The body holds resin and hardener apart in a dispensing valve, at up to 35 bar. Heights count from its underside, x and y from its centre.

Two 4 mm rods slide vertically at x = ±5.5. Each runs in two lip seals, 4 x 7 x 2.4 mm, with lips towards the liquid. A bush, 7 mm across and 6.2 long, backs the upper seal; a 1 mm washer backs the lower.

A plate closes the top at height 32. It has 3 mm dowels at (0, ±9), and M3 screws pass up through the body at (±5, ±9). A manifold with face seals closes the underside and comes off for cleaning by M3 screws at (±12, ±9). Hoses join at left and right by G1/8 fittings, at height 15. A bracket behind takes two M3 screws at x = ±12.5, height 25.

Epoxy, amines and polyurethane; 300 a year.

Stainless 303 resists the resins and machines well. The body is milled from plate, with a set-up for each port, to 32 x 26 x 32 mm.

Each component has its own vertical bore of 5.9 mm, which leaves 0.95 mm for flow round the rod. The bore opens to 7 mm at both ends. These steps hold the seals with 0.1 mm of play: 8.7 mm deep above for seal and bush, 3.5 mm below for seal and washer. The closing plate and the manifold keep everything in, so no retaining rings are needed.

Each G1/8 port has a flat floor that cuts 0.95 mm into its bore, so no cross drilling is needed.

The thinnest wall under pressure, 1.8 mm, lies between a seal seat and a bracket hole. Its stress is about 3.5 × 7 / (2 × 1.8) = 7 MPa. Screws from below have sunk heads, which the manifold covers.

The model, in CadQuery:

```python
"""Fluid body. Its underside lies at z = 7, so z is the brief's height plus 7."""

import cadquery as cq

PITCH = {3: 0.5, 4: 0.7, 5: 0.8, 6: 1, 8: 1.25}
CLEARANCE = {3: 3.4, 4: 4.5, 5: 5.5, 6: 6.6}
COUNTERBORE = {3: 6, 4: 7.5, 5: 9.5, 6: 11}
PORT = 9.73
PORT_CORE = 8.8
LEAD_IN = 0.4
SLIP = 0.02
VALVE_D = 26
FLUID_W = 32
FLUID_Z = 7
SEPARATOR_Z = 39
PORT_Z, MOUNT_SCREWS = 22, [(x, 32) for x in (-12.5, 12.5)]
ROD_X = 5.5
CHAMBER_D, SEAL_D, SEAL_H, SEAL_PLAY, SEAT_T, BUSH_H = 5.9, 7, 2.4, 0.1, 1, 6.2  # for lip seal 4 x 7 x 2.4
MANIFOLD_SCREWS, TIE_SCREWS = ([(x, y) for x in (-half, half) for y in (-9, 9)] for half in (12, 5))
VALVE_DOWELS, VALVE_DOWEL = [(0, -9), (0, 9)], (3, 14)


def holes(places, profile):
    """Holes that enter at the places; profile is (diameter, depth) from the mouth on."""
    section = [(0, 0)] + [(d / 2, -depth) for d, depth in profile]
    cutter = cq.Workplane("XZ").polyline(section).close().revolve(360, (0, 0), (0, 1)).val()
    return places.cutEach(lambda loc: cutter.moved(loc), True)


def bored(places, d, depth):
    """A seat with a lead-in chamfer."""
    return places.cskHole(d, d + 2 * LEAD_IN, 90, depth)


def reamed(places, d, depth, run_out=1):
    """A blind dowel hole, drilled deeper than it is reamed."""
    core = round(d - 0.2, 1)
    return holes(places, [(d + 2 * LEAD_IN, 0), (d, LEAD_IN), (d, depth), (core, depth), (core, depth + run_out), (0, depth + run_out + 0.3 * core)])


def tapped(places, size, depth):
    """Blind threads, drilled three pitches deeper."""
    core, floor = size - PITCH[size], depth + 3 * PITCH[size]
    return holes(places, [(size, 0), (size, depth), (core, depth), (core, floor), (0, floor + 0.3 * core)])


def ported(places, depth, run_out=1.5):
    """G1/8 ports with a flat floor."""
    return places.cboreHole(PORT_CORE, PORT, depth, depth + run_out)


RODS = [(x, 0) for x in (-ROD_X, ROD_X)]


def make_fluid_body():
    """One chamber for each component, between two lip seals; a guide bush backs the upper one, and a seat washer the lower."""
    height = SEPARATOR_Z - FLUID_Z
    top, bottom = (0, 0, SEPARATOR_Z), (0, 0, FLUID_Z)
    body = (
        cq.Workplane("XY", origin=bottom)
        .rect(FLUID_W, VALVE_D)
        .extrude(height)
        .edges("|Z")
        .fillet(1)
    )
    body = body.faces(">Z").workplane(origin=top).pushPoints(RODS).hole(CHAMBER_D)
    body = bored(body.faces(">Z").workplane(origin=top).pushPoints(RODS), SEAL_D, BUSH_H + SEAL_H + SEAL_PLAY)
    body = bored(body.faces("<Z").workplane(origin=bottom).pushPoints(RODS), SEAL_D, SEAT_T + SEAL_H + SEAL_PLAY)
    for side, face in ((-1, "<X"), (1, ">X")):
        body = ported(body.faces(face).workplane(origin=(side * FLUID_W / 2, 0, PORT_Z)), 6, run_out=2.5)
    body = (
        body.faces("<Z")
        .workplane(origin=bottom)
        .pushPoints(TIE_SCREWS)
        .cboreHole(CLEARANCE[3], COUNTERBORE[3], 3.2)
    )
    body = tapped(body.faces("<Z").workplane(origin=bottom).pushPoints(MANIFOLD_SCREWS), 3, 7)
    body = reamed(body.faces(">Z").workplane(origin=top).pushPoints(VALVE_DOWELS), VALVE_DOWEL[0] + SLIP, 5)
    mount_holes = cq.Workplane("XZ").pushPoints(MOUNT_SCREWS).circle(CLEARANCE[3] / 2).extrude(VALVE_D / 2, both=True)
    return body.cut(mount_holes)


result = make_fluid_body()
```
